A toy's infrared remote has six keys in two columns, pressed by small fingers. This piece provides all six, with their return force and the carriers for their contacts.

Datum: x from the middle, y toward the user, z up; mm.

- Board face at z = 4.6. Contact pads lie at (±8.6, -11.5), (±8.4, 3.8) and (±7.2, 19.5).
- Conductive pills, 4 across and 0.5 thick, are bonded on later. They should rest 0.5 above the pads.
- Windows, mirrored in x, with corners: (1.2, -18.5), (15.2, -17.5), (17.2, -5), (1.2, -5); then (1.2, -2.5), (16.6, -2.5), (14.6, 10.3), (1.2, 10.3); then (1.2, 12.8), (14.2, 12.8), (12, 26.5), (1.2, 26.5).
- The cover's face is at z = 10.7.
- A rib on the cover comes down along x = 0 to z = 5.4.
- Posts 5 across stand at (±20.2, -10).
- A light press must close a contact, and no key may be pulled out.

100,000 remotes a year, one in each.

Six keys, six springs and a dust seal can be a single piece if it is elastic. It is silicone, pressed in a mould.

The base sheet is 0.8 mm thick, so it just fills the gap between board and rib, and it stays inside the two posts. Each key stands on a thin wall that flares into a skirt at its foot. Wall and skirt should fold when pressed and push the key back. The skirt's foot is wider than the window, to keep a child from pulling the key through. The keys stand 0.3 mm inside their windows and taper upward, and their tops are at z = 12, 1.3 mm above the cover.

A solid key would be stiff and slow to cure, so each is hollow up to z = 9.5, which leaves a 2.5 mm roof. From that roof a 4 mm post comes down to z = 5.6. With its 0.5 mm pill bonded on, the gap to the board is the 0.5 mm asked for. The closing force is estimated at 2 N and has to be checked on first samples.

Wall and skirt are 0.42 mm thick on average, so that they fold. Thicker ones would only be squeezed: to shorten a silicone wall (about 2 MPa) 48 mm round, 0.75 mm thick and 4.9 mm high by 0.5 mm takes 2 × 48 × 0.75 × 0.5 / 4.9 = 7 N, and the roof's bending eases that only for a press in the middle. A thin skirt under a thick wall wouldn't do either, as it is only 1.1 mm high and too short to fold easily. The whole thin wall, 4.1 mm from sheet to roof, folds at about 4π² × 2 × 48 × 0.42³ / (12 × 0.75 × 4.1²) = 1.9 N, which is the ground for the 2 N.

So thin a wall must still hold when a child pulls. Its 48 × 0.4 = 19 mm² carry about 130 N at silicone's 7 MPa, more than the 90 N of a toy's pull test. A pull at one edge could tear it sooner. The soft sheet could also slip out through a window, as its outer edge lies only 1 to 2 mm beyond them. Both have to be tried on first samples too.

The hollows also need a way out for their air. Shut in, it would be squeezed by a tenth or more at a full press, which adds almost 2 N and slows the key's return. So a channel in the sheet's underside, 2 mm wide and 0.3 mm deep, leads from each hollow to the sheet's outer edge, inside the cover.

CAD program (build123d, mm):

```python
"""Remote keypad."""

import functools
import math
from build123d import *

RIB_DRAFT = 0.6
BOARD_T = 1.2
PILL_T = 0.5
REMOTE_PILL_D = 4
PILL_GAP = 0.5
MAT_T = 0.8
REMOTE_KEYS = (
    ((1.2, -18.5, 1.8), (15.2, -17.5, 3), (17.2, -5, 1.8), (1.2, -5, 1.8)),
    ((1.2, -2.5, 1.8), (16.6, -2.5, 1.8), (14.6, 10.3, 1.8), (1.2, 10.3, 1.8)),
    ((1.2, 12.8, 1.8), (14.2, 12.8, 1.8), (12, 26.5, 3), (1.2, 26.5, 1.8)),
)
REMOTE_PILLS = ((8.6, -11.5), (8.4, 3.8), (7.2, 19.5))
REMOTE_KEY_TOP, REMOTE_BOARD_Z = 12, 3.4
REMOTE_KEY_ROOF, REMOTE_KEY_INSET = 9.5, 0.7  # the hollow in each key: its top, and how far it lies inside the window; it leaves a 0.4 wall, which folds
AIR_W, AIR_DEPTH = 2, 0.3  # the channel that lets the air out of each hollow


def tan(degrees):
    return math.tan(math.radians(degrees))


def outline(corners, grow=0.0, z=0.0):
    """A closed wire through corners (x, y) or (x, y, radius), larger all round by grow."""
    points = [Vector(c[0], c[1], z) for c in corners]
    hand = math.copysign(1, sum(a.cross(b).Z for a, b in zip(points, points[1:] + points[:1])))
    bends = []
    for before, here, after, corner in zip(points[-1:] + points[:-1], points, points[1:] + points[:1], corners):
        come, go = (here - before).normalized(), (after - here).normalized()
        turn = math.atan2(come.cross(go).Z, come.dot(go))
        here += (come + go).cross(Vector(0, 0, hand)) * (grow / (1 + come.dot(go)))
        radius = max(corner[2] + grow * hand * math.copysign(1, turn), 0.2) if corner[2:] and corner[2] else 0
        lead = radius * math.tan(abs(turn) / 2)
        bends.append((here - come * lead, here + (go - come).normalized() * radius * (1 / math.cos(turn / 2) - 1), here + go * lead, radius))
    edges = []
    for (begin, middle, finish, radius), following in zip(bends, bends[1:] + bends[:1]):
        edges += [Edge.make_three_point_arc(begin, middle, finish)] if radius else []
        edges.append(Edge.make_line(finish, following[0]))
    return Wire(edges)


def prism(corners, tip, root, draft=RIB_DRAFT, grow=0.0, at=None):
    """An outline drawn along Z. It has its size at the level at (else at its tip), and widens toward its root."""
    slope, at = tan(draft) * math.copysign(1, root - tip), tip if at is None else at
    if not draft:
        return Solid.extrude(Face(outline(corners, grow, tip)), Vector(0, 0, root - tip))
    return Solid.make_loft([outline(corners, grow + slope * (z - at), z) for z in (tip, root)], ruled=True)


def post(place, d, tip, root, draft=RIB_DRAFT):
    """A round boss or core pin along Z: d across at its tip, wider toward its root."""
    base, length = Plane((*place, tip), x_dir=(0.6, 0.8, 0), z_dir=(0, 0, root - tip)), abs(root - tip)
    return Solid.make_cone(d / 2, d / 2 + length * tan(draft), length, base) if draft else Solid.make_cylinder(d / 2, length, base)


def flipped(corners, hand=-1):
    return [(hand * c[0], *c[1:]) for c in corners]


def both(half):
    """A whole outline from its +X half."""
    return [*half, *flipped([c for c in reversed(half) if c[0]])]


def pair(*places):
    return [(hand * x, y) for x, y in places for hand in (1, -1)]


def remote_keys():
    return [flipped(key, hand) for key in REMOTE_KEYS for hand in (1, -1)]


@functools.cache
def make_remote_keypad():
    """Six hollow keys on thin walls with flared skirts; a carbon pill hangs on a post from the roof of each."""
    base = REMOTE_BOARD_Z + BOARD_T
    with BuildPart() as pad:
        with BuildSketch(Plane.XY.offset(base)):
            add(Face(outline(both([(16.3, -20.3, 3), (17.6, -9, 3), (18.5, -3, 3), (13.6, 28.3, 2)]))))
        extrude(amount=MAT_T)
        for key, place in zip(remote_keys(), pair(*REMOTE_PILLS)):
            add(prism(key, REMOTE_KEY_TOP, base + 1.8, 1.5, grow=-0.3, at=base + 2))
            add(prism(key, base + 1.9, base + MAT_T - 0.1, 30, grow=-0.25, at=base + 1.9))
            add(prism(key, base + MAT_T + 0.05, base - 0.1, grow=-0.1), mode=Mode.SUBTRACT)  # through the sheet
            add(prism(key, base + 1.8, base + MAT_T, 30, grow=-REMOTE_KEY_INSET), mode=Mode.SUBTRACT)  # along the skirt
            add(prism(key, REMOTE_KEY_ROOF, base + 1.7, 2, grow=-REMOTE_KEY_INSET, at=base + 1.8), mode=Mode.SUBTRACT)
            x, y, half = *place, AIR_W / 2
            add(prism([(x, y - half), (3 * x, y - half), (3 * x, y + half), (x, y + half)], base + AIR_DEPTH, base - 0.1), mode=Mode.SUBTRACT)  # out past the sheet's edge
            add(post(place, REMOTE_PILL_D, base + PILL_GAP + PILL_T, REMOTE_KEY_ROOF + 0.1, 2))
    return pad.part


result = make_remote_keypad()
```
